Design a small vane that interrupts a slotted optical sensor, so that a vertical slide finds its position. It travels up to 100 mm past the sensor at 300 mm/s and must never touch it.

Datum: the sensor's mounting face and the centre line of its slot. The sensor stands 12 mm high. Its slot is 6 mm wide and runs from 6 to 12 mm above the mounting face.

The vane rides on a moving plate, 8 mm thick, parallel to the mounting face. The plate's near side is 13 mm from that face, its far side 21 mm. Its edge lies 7.5 to 8 mm beside the slot's centre line. Two M3 threads in the far side, 12.5 mm from the centre line, are 6.5 mm apart along the travel.

Indoor use, no load. Quantity: 800 a year.

The screws are on the far side of the plate and the slot is on the near side, so the vane must reach past the plate's edge. An angle does that with one bend: a foot under two M3 screws, and a blade standing on the slot's centre line.

The blade is 14 mm high over the bend. From the plate's far side it ends 8.2 mm above the sensor's mounting face. So it dips 3.8 mm into the slot and stays 2.2 mm off its floor. At 1.21 mm thick it has 2.4 mm of air on each side, enough for the play in the screw holes.

It is 14 mm wide, which leaves material beyond both holes. Two screws keep it from turning into the sensor.

Steel sheet is opaque and stiff enough at this size. The blanks are laser-cut, folded with a radius of one thickness, tumbled to take off burrs, and zinc plated against rust.

The part in CadQuery (millimetres):

```python
"""Short flag.

The blade stands on x = 0, the slot's centre line. z = 0 is the foot's outer face, 22.2 mm from the sensor's mounting face, and z points toward that face.
"""

import cadquery as cq

THIN = 1.21
CLEAR = {3: 3.4, 4: 4.5, 5: 5.5, 6: 6.6, 8: 9}  # ISO 273 medium
FLAG_W = 14
FLAG_L = 16.5
FLAG_REACH = 12.5
FLAG_BOLTS = 6.5
FLAG_SHORT = 14

FLAG_SCREWS = [(-FLAG_REACH, -FLAG_BOLTS / 2), (-FLAG_REACH, FLAG_BOLTS / 2)]
height = FLAG_SHORT
bend = THIN / 2 - 2 * THIN  # where the flat foot ends

blade = (
    cq.Workplane("XZ")
    .moveTo(-FLAG_L, 0)
    .lineTo(bend, 0)
    .tangentArcPoint((THIN / 2, 2 * THIN), relative=False)
    .lineTo(THIN / 2, height)
    .lineTo(-THIN / 2, height)
    .lineTo(-THIN / 2, 2 * THIN)
    .tangentArcPoint((bend, THIN), relative=False)
    .lineTo(-FLAG_L, THIN)
    .close()
    .extrude(FLAG_W / 2, both=True)
    .copyWorkplane(cq.Workplane("XY", origin=(0, 0, THIN)))
    .pushPoints(FLAG_SCREWS)
    .hole(CLEAR[3])
)

result = blade
```
